- Main lengthwise member of a small delivery vehicle's welded frame; 200 a year.
- Datum: the member's mid-length and its top face.
- It fills the 1,014 mm between two crosswise end members, which are 40 mm deep with their tops level with the datum.
- Two cross members, 40 mm deep, meet its inner side at ±145 mm.
- Suspension forks meet the inner side at ±385 mm, centred 20 mm below the top. Their feet are 34 mm high and need a flat face.
- A deck lies on top. M5 screws come down into the member at ±200 and ±391 mm; nobody can reach behind them.
- Small steel tabs for the wheel-arch liners join the outer side at ±385 mm, 9 to 17 mm below the top.
- Each fork pushes up with 1.28 kN when loaded; double this for a kerb.
- Outdoors, with road spray.

The member joins other steel parts on four sides and needs flat faces, so I take square box tube in S235, sawn to 1,014 mm and coated after welding.

A 40 x 40 mm section matches the end members. With 3 mm corner radii it leaves exactly the 34 mm flat that the fork feet need.

For the wall I take the kerb load of 2.56 kN and let all of it run the 122 mm from a fork to the member's end: 312 N m. At the nearby screw hole a 2 mm wall leaves a section modulus of about 3,120 mm³, so the stress is near 100 MPa. That is well below the steel's 235 MPa yield.

The screws have no access from behind and 2 mm is too thin to tap for M5. The top wall therefore gets four 7 mm holes for rivet nuts, drilled in a jig. The bottom wall stays whole.

CAD program (build123d, mm):

```python
"""Rail. It lies along x with its top toward +z; the origin is at mid-length in the middle of the section, 20 below the top face that the brief measures from."""

import math
from build123d import *

TUNNEL = 505  # half length of the opening that takes the locker box
EAVE_Z = 1262
MAST_BEAM = (60, 40, 3)
TUBE, SMALL_TUBE, DEEP_TUBE, WALL, TUBE_R = 40, 30, 60, 2, 3
FRAME_Z, RAIL_X, CROSS_Y, END_HALF = 505, 250, 145, 335
BULKHEAD_T = 2
DROP_Z = 126
POST_X = 315
SILL_X = 330
FRAME_TOP, FRAME_FOOT = FRAME_Z + TUBE / 2, FRAME_Z - TUBE / 2
BAY_Y = TUNNEL + BULKHEAD_T
POST_Y = BAY_Y + SMALL_TUBE / 2
CANOPY_T = 2
HEADER_Z = EAVE_Z - CANOPY_T - SMALL_TUBE / 2
RIVET_NUT_D = 7
BUMPERS = ((812, 155), (765, 195))  # (distance of the bar from the middle, height), front and rear
BUMPER_HALF = 325
ARM_Z = 203
BEAM_HALF = 213
FRONT_BEAM_WALL = 5
SHEET = 1.5
ROW_PITCH = 116
BOX_H = 5 * ROW_PITCH
HINGE_POST = (15, 50, WALL)
RUNNER_Y = 425
RUNNER_H = 50
RUNNER_HALF = 370
CUT = Mode.SUBTRACT
FAR = 1000


def line_of(corners, inset=0, closed=True):
    """Lines and arcs through corners (u, v, radius), moved to their left by inset."""
    spots, count, turns = [Vector(c[0], c[1]) for c in corners], len(corners), []
    for k, spot in enumerate(spots):
        come, go = (spot - spots[k - 1]).normalized(), (spots[(k + 1) % count] - spot).normalized()
        if not closed and k in (0, count - 1):
            come = go = go if k == 0 else come
        angle = math.atan2(come.cross(go).Z, come.dot(go))
        left = Vector(0, 0, 1).cross(come + go).normalized()
        spot += left * (inset / math.cos(angle / 2))
        radius = corners[k][2] - inset * math.copysign(1, angle) if corners[k][2:] and corners[k][2] else 0
        leg, bulge = radius * abs(math.tan(angle / 2)), math.copysign(radius / math.cos(angle / 2) - radius, angle)
        turns.append((spot - come * leg, spot + left * bulge, spot + go * leg) if radius > 0 else (spot,))
    edges = []
    for k, turn in enumerate(turns):
        if len(turn) == 3:
            edges.append(Edge.make_three_point_arc(*turn))
        if (closed or k < count - 1) and (turns[(k + 1) % count][0] - turn[-1]).length > 1e-6:
            edges.append(Edge.make_line(turn[-1], turns[(k + 1) % count][0]))
    return Wire(edges)


def outline(corners, inset=0):
    """The sketch inside corners that run anticlockwise."""
    return Face(line_of(corners, inset))


def oblong(u0, u1, v0, v1, radius=0):
    return [(u0, v0, radius), (u1, v0, radius), (u1, v1, radius), (u0, v1, radius)]


def pad(corners, plane, start, end, mode=Mode.ADD, inset=0):
    """Extrudes an outline from start to end along the plane's normal."""
    extrude(plane.offset(start) * outline(corners, inset), end - start, dir=plane.z_dir, mode=mode)


def about(size, middle=0):
    return middle - size / 2, middle + size / 2


def rounds(d, plane, start, end, spots=((0, 0),), mode=Mode.ADD):
    """Round bosses at spots of the plane, from start to end along its normal."""
    circles = [plane.offset(start) * (Pos(*spot) * Face(Wire.make_circle(d / 2))) for spot in spots]
    extrude(circles, end - start, dir=plane.z_dir, mode=mode)


def holes(d, plane, spots=((0, 0),), start=-FAR, end=FAR):
    rounds(d, plane, start, end, spots, CUT)


def grid(us, vs):
    return [(u, v) for u in us for v in vs]


CANOPY_SCREW_XS = (-250, 250)
BEAM_SCREW_XS = (-15, 15)
SQUARE, SMALL, DEEP = (TUBE, TUBE, WALL), (SMALL_TUBE, SMALL_TUBE, WALL), (TUBE, DEEP_TUBE, 2.5)
FRONT_BEAM = (TUBE, DEEP_TUBE, FRONT_BEAM_WALL)
TRAY_Z, TRAY_Y = ARM_Z + DEEP_TUBE / 2, CROSS_Y - SMALL_TUBE / 2
POST_L, HANGER_L = HEADER_Z - SMALL_TUBE / 2 - FRAME_TOP, FRAME_FOOT - TRAY_Z - 12
DECK_SCREW_YS, SLIDE_SCREW_Y = (-200, 200), RUNNER_Y - 34
TUBES = {  # section, length, and where rivet nuts sit in the top wall
    "Rail": (SQUARE, 2 * BAY_Y, (-SLIDE_SCREW_Y, *DECK_SCREW_YS, SLIDE_SCREW_Y)),
    "End member": (SQUARE, 2 * END_HALF, (-300, 0, 300)),
    "Cross member": (SQUARE, 2 * RAIL_X - TUBE, ()),
    "Hanger": (SMALL, HANGER_L, ()),
    "Keel": (DEEP, 2 * SILL_X - SMALL_TUBE, ()),
    "Sill": (SMALL, 2 * TRAY_Y, ()),
    "Drop post": (SQUARE, FRAME_FOOT - DROP_Z, ()),
    "Body post": (SMALL, POST_L, (-270, 0, 270)),
    "Header": (SMALL, 2 * POST_X + SMALL_TUBE, CANOPY_SCREW_XS + BEAM_SCREW_XS),
    "Mast beam": (MAST_BEAM, 2 * POST_Y + SMALL_TUBE, ()),
    "Front bumper arm": (SMALL, BUMPERS[0][0] - SMALL_TUBE / 2 - BAY_Y - TUBE, ()),
    "Rear bumper arm": (SMALL, BUMPERS[1][0] - SMALL_TUBE / 2 - BAY_Y - TUBE, ()),
    "Bumper bar": (SMALL, 2 * BUMPER_HALF - 10, ()),
    "Front beam": (FRONT_BEAM, 2 * BEAM_HALF, ()),
    "Hinge post": (HINGE_POST, BOX_H - SHEET, ()),
    "Runner": ((TUBE, RUNNER_H, WALL), 2 * RUNNER_HALF, ()),
}


def box_tube(section, length, radius=TUBE_R):
    w, h, wall = section
    pad(oblong(*about(w), *about(h), radius), Plane.YZ, *about(length))
    pad(oblong(*about(w), *about(h), radius), Plane.YZ, *about(length), CUT, wall)


name = "Rail"
radius = TUBE_R

section, length, nuts = TUBES[name]
with BuildPart() as tube:
    box_tube(section, length, radius)
    if nuts:
        holes(RIVET_NUT_D, Plane.XY, grid(nuts, (0,)), start=0)

result = tube.part
```
